Job: a small gearmotor turns a robot's gripper about its long axis through one pair of spur gears. This is the gear on the motor.

- Mating gear: 45 teeth, module 1, pressure angle 20°, 7 mm wide, centres 31 mm apart
- Motor shaft: 5.98 mm in diameter, with a cross pin 2 mm thick and 9.5 mm long
- Positions from the motor's mounting plate: the mating gear's teeth run from 0.5 to 7.5 mm, the cross pin sits at 6.5 mm, and the shaft ends at 10 mm
- Room: a recess 22 mm wide and 11 mm deep
- Torque: 3.8 Nm rated, 5.7 Nm peak, in both directions
- The gripper turns at up to 10 rpm, in grease.
- It must go onto the shaft with the pin already in place.

Yearly quantity: 100.

The centres and the mating gear leave 17 teeth: 2 × 31 − 45. That is about the smallest number a 20° hob cuts without weakening the root. The gear is 19 mm over its teeth, 1.5 mm clear of the recess.

The pin drives it. A slot of 10.4 × 2.1 mm runs the whole length, so the gear slides over the fitted pin; retaining compound in the 6 mm bore keeps it from wandering. From the slot's ends to the tooth roots, at 14.5 mm, about 2 mm of steel remains. The slot's corners have a 0.6 mm radius.

It is 8 mm long, so the mating gear's 7 mm are covered with 1 mm to spare. The teeth are thinned by 0.2 mm for running play.

At peak the teeth carry 5.7 Nm / 8.5 mm = 670 N. On module 1 this calls for steel, so it is 42CrMo4, hobbed, with the slot broached and the teeth hardened.

The part in build123d (millimetres):

```python
"""Roll pinion. z = 0 is its end towards the motor, 0.5 mm from the mounting plate."""

from math import acos, atan2, cos, degrees, pi, radians, sin, tan
from build123d import *

PRESSURE = 20
BACKLASH = 0.2
ROLL_MODULE = 1
ROLL_TEETH = (17, 45)
ROLL_W = 7
SIDES = {"+Z": Rot(0, 0, 0), "-Z": Rot(180, 0, 0), "+X": Rot(0, 90, 0), "-X": Rot(0, -90, 0), "+Y": Rot(-90, 0, 0), "-Y": Rot(90, 0, 0)}


def on(side, at, points=((0, 0),)):
    """Places on the face that looks to that side; a point gives the two other coordinates."""
    k = "XYZ".index(side[1])
    return [Pos(*p[:k], at, *p[k:]) * SIDES[side] for p in points]


def polar(r, angle):
    return r * cos(radians(angle)), r * sin(radians(angle))


def outline(points):
    """A face inside the corners (x, y) or (x, y, radius)."""
    corners = []
    for before, here, after in zip(points[-1:] + points[:-1], points, points[1:] + points[:1]):
        p, r = Vector(*here[:2]), here[2] if len(here) > 2 else 0
        u, v = (Vector(*before[:2]) - p).normalized(), (Vector(*after[:2]) - p).normalized()
        half = acos(max(-1, u.dot(v))) / 2
        corners.append((p + u * (r / tan(half)), p + (u + v).normalized() * (r / sin(half) - r), p + v * (r / tan(half))) if r else (p,))
    edges = []
    for corner, following in zip(corners, corners[1:] + corners[:1]):
        if len(corner) > 1:
            edges.append(Edge.make_three_point_arc(*corner))
        if (following[0] - corner[-1]).length > 1e-6:
            edges.append(Edge.make_line(corner[-1], following[0]))
    face = Face(Wire(edges))
    return face if face.normal_at().Z > 0 else -face


def box(x0, x1, y0, y1, r=0.0):
    return outline([(x0, y0, r), (x1, y0, r), (x1, y1, r), (x0, y1, r)])


def plate(w, h, r=0.0, at=(0, 0)):
    return box(at[0] - w / 2, at[0] + w / 2, at[1] - h / 2, at[1] + h / 2, r)


def pad(face, start, end, along="Z", mode=Mode.ADD):
    """Extrudes a sketch between two coordinates of an axis; the sketch's axes are the two others."""
    plane = {"Z": Plane.XY.offset(start), "Y": Plane.XZ.offset(-start), "X": Plane.YZ.offset(start)}[along]
    way = Vector(*[(axis == along) * (end - start) for axis in "XYZ"])
    extrude(plane * face, amount=way.length, dir=way.normalized(), mode=mode)


def pocket(face, start, end, along="Z"):
    pad(face, start, end, along, Mode.SUBTRACT)


def sink(places, profile):
    tool = Solid.revolve(Plane.XZ * outline([(0, 0), *profile]), 360, Axis.Z)
    add([tool.moved(place) for place in places], mode=Mode.SUBTRACT)


def seats(places, d, depth, lead=0.5):
    """Flat-bottomed bores with a lead-in."""
    sink(places, [(d / 2 + lead, 0), (d / 2, -lead), (d / 2, -depth), (0, -depth)])


def gear_face(module, teeth, helix=0.0, turn=0.0, addendum=1.0):
    """Involute teeth, the first on +X."""
    r = module * teeth / 2 / cos(radians(helix))
    angle = atan2(tan(radians(PRESSURE)), cos(radians(helix)))
    base, root, tip = r * cos(angle), r - 1.25 * module, r + addendum * module
    involute = lambda a: tan(a) - a
    half = lambda x: degrees(pi / 2 / teeth - BACKLASH / 2 / r + involute(angle) - involute(acos(min(1, base / x))))
    low = max(base, root)
    radii, edges = (low, (low + tip) / 2, tip), []
    for k in range(teeth):
        at, step = turn + 360 * k / teeth, 360 / teeth
        if low > root:
            edges += [Edge.make_line(polar(root, at + s * half(low)), polar(low, at + s * half(low))) for s in (-1, 1)]
        edges += [Edge.make_three_point_arc(*[polar(x, at + s * half(x)) for x in radii]) for s in (-1, 1)]
        edges.append(Edge.make_three_point_arc(*[polar(tip, at + s * half(tip)) for s in (-1, 0, 1)]))
        edges.append(Edge.make_three_point_arc(polar(root, at + half(low)), polar(root, at + step / 2), polar(root, at + step - half(low))))
    return Face(Wire(edges))


SLOT_R = 0.6
PIN_SLOT = (10.4, 2.1)

with BuildPart() as pinion:
    pad(gear_face(ROLL_MODULE, ROLL_TEETH[0]), 0, ROLL_W + 1)
    seats(on("-Z", 0), 6, ROLL_W + 1, 0.3)
    pocket(plate(*PIN_SLOT, SLOT_R), 0, ROLL_W + 1)

result = pinion.part
```
